Green status lights wrap round the rounded lower corners of a robot's body, and each needs a light-spreading window. The body's sheet is 1.9 thick with an outer corner radius of 90. A notch 12 high is cut up from its lower edge; measured from the square corner it runs 165.5 along one face and 94.5 along the other. A green LED strip follows the same curve, with its front 6 behind the body's outer face. The window should lie flush, and is wiped wet. Quantity: 400 a year.

Bending a strip of acrylic round a 90 mm radius would need heat and a form. I turn the problem on its side and cut the curve from flat sheet: green opal acrylic 12 thick, so that the sheet's thickness is the window's height and the laser cuts the plan. The laser leaves its edges in tension, and one of them is the window's outside face: alcohol in the wiping liquid, or solvent in the adhesive, would craze it. So the windows are annealed after cutting and before bonding, for four hours at 80 °C, and cooled slowly.

The outer edge follows the body, with a radius of 90, and lies flush with it. The strip is 5.5 deep, which leaves 0.5 between its inner edge and the LEDs, and the opal material spreads their light. A depth of 6 would leave no play: LEDs that stand 0.2 too far forward would push the window 0.2 proud of the body. The legs are 165 and 94 long, 0.5 short of the notch at each end. It is bonded in place, so it needs no holes where wiping liquid could collect.

The part in build123d (millimetres):

```python
"""Cabinet corner lens, drawn in its place on the robot.

z is the height over the floor. The body's square corner is at x = -500, y = -335, and its lower edge at z = 277.
"""

import math
from build123d import *

UP = (0, 0, 1)
BODY_X = 500
BODY_Y = 335
CABINET_R = 90
DECK_R = 45
DECK_Z = 279
CORNER_LIGHT = 12


def outline(*corners):
    """A sketch through corners (x, y), or (x, y, radius) where they are rounded."""
    with BuildSketch() as sketch:
        Polygon(*[c[:2] for c in corners], align=None)
        for x, y, *radius in corners:
            if radius and radius[0]:
                fillet(sketch.vertices().sort_by_distance((x, y, 0))[0], radius[0])
    return sketch.sketch


def strip(thickness, *path):
    """A strip of even thickness: one face runs through path, the material lies to its left."""
    points = [Vector(p[:2]) for p in path]
    ways = [(b - a).normalized() for a, b in zip(points, points[1:])]
    other = []
    for corner, point, before, after in zip(path, points, [ways[0], *ways], [*ways, ways[-1]]):
        inner = point + Vector(UP).cross(before + after) * (thickness / (1 + before.dot(after)))
        other.append((inner.X, inner.Y, *[r - math.copysign(thickness, before.cross(after).Z) for r in corner[2:]]))
    return outline(*path, *other[::-1])


HERE = [Location()]


def prism(sketch, low, high, places=HERE, mode=Mode.ADD):
    for place in places:
        extrude(place * Pos(0, 0, low) * sketch, high - low, dir=Plane(place).z_dir, mode=mode)


def corner_strip(cabinet, inset, thickness, beyond=0):
    """The plan of what follows the body's corner, inset from its outer face."""
    x, y = inset - BODY_X, BODY_Y - inset
    if cabinet:
        return strip(thickness, (x, beyond - 170), (x, -y, CABINET_R - inset), (beyond - 406, -y))
    return strip(thickness, (beyond - 410, y), (x, y, DECK_R - inset), (x, 255 - beyond))


cabinet = True
sketch = corner_strip(cabinet, 0, 5.5)  # the LEDs' front lies 6 behind the outer face
low = DECK_Z - 2
high = DECK_Z - 2 + CORNER_LIGHT

with BuildPart() as flat:
    prism(sketch, low, high)

result = flat.part
```
